Each of the four wheels on a pool cleaner needs a cover over its open outer side, 120,000 a year in all. Measured from the wheel's outer face, the recess is 143 mm across at its mouth, narrows to about 141.4 mm at a bead, and opens again to 142.6 mm at a depth of 6.3 mm; its floor lies 9.4 mm deep, and the ribs on it rise to 6 mm below the face and reach out to a radius of 68.3 mm; the wheel's gaps for the track's teeth begin at a radius of 73.2 mm, and the axle's screw head, 9.5 mm across, stands 3.2 mm proud in the middle. The cover may rise 9.5 mm, must survive chlorine, sun and knocks against pool walls, and has to come off for service and go back on.

The bead in the wheel is the only thing to hold on to, so the cap is a snap fit, moulded in ASA, which is tough, springs enough for small barbs, and stands sun and pool water. ABS is about as tough and springy, but it turns brittle in the sun, and so would miss the brief.

Its rim has a radius of 73 mm. It rests on the wheel's face and stays clear of the track's teeth. A thin skirt goes into the recess and carries six short barbs, which catch about 0.5 mm behind the bead. Their holding faces slope, so the cap lets go when its edge is prised up, and nothing has to break. A rim that lay flat on the wheel all round would give a blade no way in, since it ends 0.2 mm short of the gaps for the track's teeth. So it has a notch in its underside outside one barb, 10 mm wide, 1.5 mm high and 1.5 mm deep from the edge. The track's edge stands 1.5 mm proud of the wheel's face from a radius of 77.5 mm on, so the blade comes in aslant: one 0.8 mm thick takes up 1.2 mm of the notch's height. The lip over the notch is 0.5 mm thick at its edge and 2.2 mm at the notch's inner end. The bead runs all round, so the cap can be turned in the wheel until the notch faces away from the panel between the wheels.

The dome rises 8.5 mm with a 2.2 mm wall. That leaves 6.3 mm inside at the middle, 3.1 mm more than the screw head needs. Five dished petals with narrow notches between them shape the face; the wall follows them underneath at about 2 mm, which suits moulding, except at the rim. Under each notch the wall is thickened from a radius of 25 mm on, and slopes with the notch's floor, which keeps 1.8 mm; a level thickening that began at 30 mm would leave only 0.9 mm at the notch's inner end. The rim, where the skirt joins it, is 3.9 mm thick and may show a slight sink mark.

The model, in FreeCAD:

```python
"""Wheel cap, in ASA. Six barbs on its skirt snap behind the bead in the wheel's rim, and let go when the cap is prised."""

import math
import FreeCAD as App
import Part
from FreeCAD import Vector

DRAFT = 0.7
WHEEL_BORE_R = 71.3
CAP_R, CAP_H, CAP_WALL, PETALS = 73, 8.5, 2.2, 5
CAP_SNAP = 6.3  # how deep in the wheel the cap's barbs catch

ORIGIN, Z_AXIS = Vector(0, 0, 0), Vector(0, 0, 1)


def polygon(points, z):
    corners = [Vector(x, y, z) for x, y in points]
    return Part.makePolygon(corners + corners[:1])


def ruled(*wires):
    return Part.makeLoft(list(wires), True, True)


def spun(points):
    """A ring or a body turned about z from its half section (r, z)."""
    corners = [Vector(r, 0, z) for r, z in points]
    return Part.Face(Part.makePolygon(corners + corners[:1])).revolve(ORIGIN, Z_AXIS, 360)


def shifted(points, by):
    """An anticlockwise polygon, with each side moved inward."""
    out = []
    for k, p in enumerate(points):
        sides = [(points[k - 1], p), (p, points[(k + 1) % len(points)])]
        normals = [Vector(a[1] - b[1], b[0] - a[0], 0).normalize() for a, b in sides]
        move = (normals[0] + normals[1]) * (by / (1 + normals[0].dot(normals[1])))
        out.append((p[0] + move.x, p[1] + move.y))
    return out


def rounded(points, radii, z):
    """A polygon at z, with an arc at each corner."""
    corners = [Vector(x, y, z) for x, y in points]
    arcs = []
    for k, (p, r) in enumerate(zip(corners, radii)):
        back = (corners[k - 1] - p).normalize()
        ahead = (corners[(k + 1) % len(corners)] - p).normalize()
        half = back.getAngle(ahead) / 2
        reach = r / math.tan(half)
        middle = p + (back + ahead).normalize() * (r / math.sin(half) - r)
        arcs.append((p + back * reach, middle, p + ahead * reach))
    edges = []
    for k, arc in enumerate(arcs):
        edges.append(Part.Arc(*arc).toShape())
        edges.append(Part.LineSegment(arc[2], arcs[(k + 1) % len(arcs)][0]).toShape())
    return Part.Wire(edges)


def wedge(points, z0, z1, draft=DRAFT):
    """An anticlockwise polygon at z0, drawn with draft to z1."""
    return ruled(polygon(points, z0), polygon(shifted(points, abs(z1 - z0) * math.tan(math.radians(draft))), z1))


def mirrored(points):
    """A polygon from its right half, listed from the rear to the front."""
    return [*points, *((-x, y) for x, y in reversed(points))]


def around(shape, start=0):
    """One copy per petal, turned about z."""
    return [shape.rotated(ORIGIN, Z_AXIS, start + k * 360 / PETALS) for k in range(PETALS)]


def cap_dome(inset):
    shoulder = Vector(64, 0, CAP_H - 1.6 - inset)
    edge = Vector(CAP_R - 1.5 * inset - 0.04, 0, 2 - inset / 3)
    top = Vector(0, 0, CAP_H - inset)
    crest = Part.Arc(top, Vector(31, 0, CAP_H - 0.4 - inset), shoulder).toShape()

    # the side's arc leaves the crest tangentially
    tangent = crest.tangentAt(crest.LastParameter)
    span = (edge - shoulder).Length
    chord = (edge - shoulder).normalize()
    middle = shoulder + (tangent + chord) * (span / (2 * (1 + tangent.dot(chord))))
    side = Part.Arc(shoulder, middle, edge).toShape()

    rest = Part.makePolygon([edge, Vector(CAP_R - 1.5 * inset, 0, -inset), Vector(0, 0, -inset), top])
    return Part.Face(Part.Wire([crest, side] + rest.Edges)).revolve(ORIGIN, Z_AXIS, 360)


def petal(grow):
    """One of the five dished petals."""
    sections = []
    for z, spread in ((CAP_H - 4.4 - grow, 0), (CAP_H + 1, 6.2 + grow)):
        corners = shifted(mirrored([(3.2, 18), (15.5, 43), (7.5, 57)]), -spread - grow * 0.4)
        sections.append(rounded(corners, [r + spread / 2 for r in (3, 20, 6, 6, 20, 3)], z))
    return ruled(*sections).rotated(ORIGIN, Z_AXIS, -90)


def cap_notch():
    """The narrow notch between two petals."""
    return ruled(polygon([(36, -0.3), (58, -2.6), (58, 2.6), (36, 0.3)], CAP_H - 2.7), polygon([(19, -0.9), (63, -7), (63, 7), (19, 0.9)], CAP_H + 0.5))


def notch_backing():
    """The thickening under a notch: it slopes with the notch's floor, 1.8 mm below it."""
    return ruled(polygon([(36, -2.4), (61, -4.7), (61, 4.7), (36, 2.4)], CAP_H - 4.5), polygon([(19, -1.6), (62, -5.6), (62, 5.6), (19, 1.6)], CAP_H - 1.3))


rim, catch, tip = WHEEL_BORE_R, -CAP_SNAP, -CAP_SNAP - 2.6

hollow = cap_dome(CAP_WALL)
hollow = hollow.cut(around(petal(CAP_WALL * 0.85)))
hollow = hollow.cut(around(notch_backing(), 180 / PETALS))

cap = cap_dome(0).cut(hollow)
cap = cap.cut(around(petal(0)))
cap = cap.cut(around(cap_notch(), 180 / PETALS))

skirt = spun([(rim - 2.25, 3.2), (rim - 2.1, tip), (rim - 1.1, tip), (rim - 0.8, tip + 1), (rim - 0.7, 3.2)])
barb = spun([(rim - 1.5, tip), (rim - 1.1, tip), (rim - 0.1, catch - 0.9), (rim - 0.1, catch - 0.55), (rim - 0.9, catch + 0.1), (rim - 1.5, catch + 0.1)])
barb = barb.rotated(ORIGIN, Z_AXIS, 90)  # the ring's seam lies between two barbs
barbs = []
for a in (-60, 0, 60):
    y0, y1 = (rim * math.sin(math.radians(a + d)) for d in (-3, 3))
    barbs += barb.common(Part.makeBox(160, y1 - y0, 1 - tip, Vector(-80, y0, tip - 1))).Solids
cap = cap.fuse(skirt).fuse(barbs).removeSplitter()

cap = cap.cut(wedge([(CAP_R - 1.5, -5), (CAP_R + 1, -5), (CAP_R + 1, 5), (CAP_R - 1.5, 5)], -1, 1.5))  # a blade gets under the rim here, outside one barb

result = cap
Part.show(result)
```
